- Presses a bare overhead conductor against a copper terminal bar, at either end of a 200 A fuse cutout.
- Conductors: 25 to 70 mm², stranded, 6.3 to 10.5 mm across. They lie straight along the bar. A second conductor, for a tap, must fit beside the first.
- Terminal bar: 36 mm wide, 2.5 mm thick, with an M8 bolt through its middle. Level with the bolt, each edge has a notch 13 mm long and 3.5 mm deep.
- The bolt's nut, 13 mm across flats, bears on the back of this part. It is tightened up a pole with an ordinary spanner, and the part must not turn with it.
- Rain, sun and road dirt for years.
- Two per cutout, 40,000 a year.

With one bolt in the middle, the conductors have to lie on both sides of it. Two grooves 19.5 mm apart do this: a 10.5 mm conductor then just clears the M8 bolt. If only one is connected, an offcut in the other groove keeps the clamp level. A tap must be the same size as the line: 6.3 mm beside 10.5 mm would tilt the clamp by 12°, the bolt's play in its hole allows only 3°, and the thin one would be held badly or not at all. A thinner tap needs its own connector on the line, and the second groove then gets an offcut.

The grooves are 4.5 mm deep. The thinnest conductor still stands 1.8 mm proud and gets squeezed, and the thickest holds the clamp 6 mm off the bar. The tabs at the sides are 8 mm high, so even then they reach 2 mm into the bar's notches and stop the clamp turning. They also keep the strands from spreading sideways.

Grooves, tabs and a tapered back are not a shape for strip, and milling them from solid would waste brass. I cast them in a metal die, with 1.5° of draft on the tabs, and drill only the 8.5 mm hole. The block is 10 mm thick and narrows from 26 to 14 mm at the back, enough for the nut's flats. It is copper plated. Like the copper bar, that suits copper conductors only. Rain would corrode an aluminium one where it touches the copper, so an aluminium line must end in a copper tail, joined to it with a bimetallic connector.

CAD program (FreeCAD, mm):

```python
"""Conductor clamp."""

import FreeCAD as App
import Part
from FreeCAD import Vector
from math import radians, tan

DRAFT = 1.5
M8_HOLE = 8.5
BAR_W = 36
CLAMP_H, CLAMP_BACK, CLAMP_JAW, TAB_W, TAB_T, TAB_H = 10, 14, 26, 12, 3, 8
CONDUCTOR_D, CONDUCTOR_PITCH, CONDUCTOR_SINK = 10.5, 19.5, 4.5


def rectangle(length, width, y, z):
    """A level rectangular wire, centred on x = 0 and the given y"""
    x, w = length / 2, width / 2
    return Part.makePolygon([
        Vector(-x, y - w, z),
        Vector(x, y - w, z),
        Vector(x, y + w, z),
        Vector(-x, y + w, z),
        Vector(-x, y - w, z),
    ])


def conductor_grooves():
    """A bare conductor of 25 to 70 mm2 lies straight in one, and a tap or an offcut of it in the other"""
    z = CONDUCTOR_D / 2 - CONDUCTOR_SINK
    return [
        Part.makeCylinder(CONDUCTOR_D / 2, 2 * CLAMP_JAW, Vector(-CLAMP_JAW, y, z), Vector(1, 0, 0))
        for y in (-CONDUCTOR_PITCH / 2, CONDUCTOR_PITCH / 2)
    ]


def clamp_casting():
    body = Part.makeLoft([
        rectangle(CLAMP_JAW, BAR_W, 0, 0),
        rectangle(CLAMP_BACK, BAR_W - 2 * CLAMP_H * tan(radians(DRAFT)), 0, -CLAMP_H),
    ], True, True)
    taper = 2 * TAB_H * tan(radians(DRAFT))
    tabs = [
        Part.makeLoft([
            rectangle(TAB_W, TAB_T, y, 0),
            rectangle(TAB_W - taper, TAB_T - taper, y, TAB_H),
        ], True, True)
        for y in (-(BAR_W - TAB_T) / 2, (BAR_W - TAB_T) / 2)
    ]
    return body.multiFuse(tabs).removeSplitter().cut(conductor_grooves())


hole = Part.makeCylinder(M8_HOLE / 2, CLAMP_H + 2, Vector(0, 0, -CLAMP_H - 1))

result = clamp_casting().cut(hole)
Part.show(result)
```
